- Purpose: climbs a toothed arc to tilt a saw frame by hand. Two sit on one rod and must stay in step.
- Toothed arc: internal, 172 teeth to the full circle, module 1.5, 20 degrees, pitch radius 129, cut for a profile shift of 0.3; 3 mm thick.
- Rod: centre 118.5 from the arc's centre, 12 mm diameter, with a flat 5.3 from its axis. The flats at both ends lie in one plane.
- Toward the arc's centre the slot ends at radius 105.5.
- Along the rod: 8 mm between a panel and a retaining plate. The panel has a 17.25 mm slot there.
- Torque: 3 N m from the hand, at worst all on one pinion.
- Number: 4,000 a year, for a dusty shop.

The centre distance leaves a pitch radius of 129 − 118.5 = 10.5 mm, so there are 14 teeth. At 20 degrees, fewer than 17 would be undercut. A profile shift of 0.3 is more than the 0.18 that prevents this. The tips then reach 12.45 mm, which clears the slot's inner edge by 0.55 mm.

The width is 7.4 mm, which leaves 0.3 mm at each side. The 24.9 mm outside diameter cannot fall through the panel's 17.25 mm slot, so the pinion needs no clip.

The bore is 12.05 mm with a flat, and 3 mm of metal remains below the teeth. One tooth is centred on the flat, so two pinions on the same rod mesh in step.

Free-cutting steel is turned, broached and then hobbed on its bore, which keeps teeth and bore concentric. It is zinc plated.

The model, in FreeCAD:

```python
"""Pinion."""

import math

import FreeCAD as App
import Part
from FreeCAD import Vector

MODULE = 1.5
PINION_TEETH = 14
SHIFT = 0.3
PINION_W = 7.4
ADJUSTER_D = 12
ADJUSTER_FLAT = 5.3


def polar(radius, angle):
    return Vector(radius * math.cos(math.radians(angle)), radius * math.sin(math.radians(angle)), 0)


def flatted(d, flat):
    """A round section with a flat toward +x."""
    y = math.sqrt((d / 2) ** 2 - flat**2)
    start, end = Vector(flat, y, 0), Vector(flat, -y, 0)
    arc = Part.Arc(start, Vector(-d / 2, 0, 0), end).toShape()
    return Part.Face(Part.Wire([arc, Part.makeLine(end, start)]))


pitch_r, pressure = MODULE * PINION_TEETH / 2, math.radians(20)
base, tip, root = pitch_r * math.cos(pressure), pitch_r + MODULE * (1 + SHIFT), pitch_r - MODULE * (1.25 - SHIFT)
involute = lambda a: math.tan(a) - a
half = (math.pi / 2 + 2 * SHIFT * math.tan(pressure)) / PINION_TEETH + involute(pressure)
flank = [
    (r, math.degrees(half - involute(math.acos(min(1.0, base / r)))))
    for r in (base + (tip - base) * k / 4 for k in range(5))
]
lower = [polar(r, -a) for r, a in flank]
upper = [polar(r, a) for r, a in reversed(flank)]

lower_flank = Part.BSplineCurve()
lower_flank.interpolate(lower)
upper_flank = Part.BSplineCurve()
upper_flank.interpolate(upper)
foot_start = polar(root - 0.3, -(flank[0][1] + 1))
foot_end = polar(root - 0.3, flank[0][1] + 1)

outline = Part.Wire([
    Part.makeLine(foot_start, lower[0]),
    lower_flank.toShape(),
    Part.makeLine(lower[-1], upper[0]),
    upper_flank.toShape(),
    Part.makeLine(upper[-1], foot_end),
    Part.makeLine(foot_end, foot_start),
])
tooth = Part.Face(outline).extrude(Vector(0, 0, PINION_W))

pinion = Part.makeCylinder(root, PINION_W)
pinion = pinion.multiFuse([
    tooth.rotated(Vector(0, 0, 0), Vector(0, 0, 1), 360 / PINION_TEETH * i)
    for i in range(PINION_TEETH)
])
pinion = pinion.cut(flatted(ADJUSTER_D + 0.05, ADJUSTER_FLAT + 0.03).extrude(Vector(0, 0, PINION_W)))

result = pinion.removeSplitter()
Part.show(result)
```
